Two legs carry a crossbeam over a carriage's deck, and a long lance is clamped on that beam with its axis 450 mm above the deck. The crossbeam is a hollow section 80 square with 4 mm walls; its top lies 415 above the deck, and its end is flush with the leg's outer face. If the lance jams, it pushes along its axis with 350 N, square to the beam, and each leg takes half. One leg of each pair also holds a small ledge 135 above the deck. The shop needs 16 legs a year, which are painted after welding.

The corner with the crossbeam decides the shape. If the leg has the beam's own section, 80 x 80 x 4, both can be cut at 45° and welded all round, with no open end and no cap to make. The leg is then 415 mm high on its outer side and 335 on its inner one.

It is mild steel hollow section, with one square and one mitred saw cut. The same piece serves both sides when turned half round.

The load is small. With 175 N at 450 mm, a leg bends by FL³/3EI = 0.02 mm and sees under 3 MPa, so the lance's clamp stays put. The section comes from the joint, not from strength.

Welded to deck and beam, the tube is closed. A 6 mm hole through one wall, 30 mm above the deck, vents it.

The model, in CadQuery:

```python
"""Portal leg."""

import cadquery as cq

VENT, VENT_Z = 6, 30  # in closed tubes
DECK_Z = 300
PORTAL = (80, 80, 4)
PORTAL_Z = 715


def block(w, h, start, end, r):
    """A prism w x h, with corner radius r, along z."""
    return (
        cq.Workplane("XY", origin=(0, 0, start))
        .rect(w, h)
        .extrude(end - start)
        .edges("|Z")
        .fillet(r)
    )


def tube(section, start, end):
    """Hollow section to EN 10219."""
    w, h, wall = section
    outer = block(w, h, start, end, 2 * wall)
    return outer.cut(block(w - 2 * wall, h - 2 * wall, start, end, wall))


def make_portal_leg():
    width, depth, wall = PORTAL
    length = PORTAL_Z - DECK_Z

    # mitred toward +x
    waste = (
        cq.Workplane("XZ")
        .polyline([
            (-width, length + width / 2),
            (width, length - 1.5 * width),
            (width, length + width / 2),
        ])
        .close()
        .extrude(depth, both=True)
    )
    vent = cq.Workplane("XZ").center(0, VENT_Z).circle(VENT / 2).extrude(-depth)

    # sawn from a slightly longer tube
    return tube(PORTAL, 0, length + wall).cut(waste).cut(vent)


result = make_portal_leg()
```
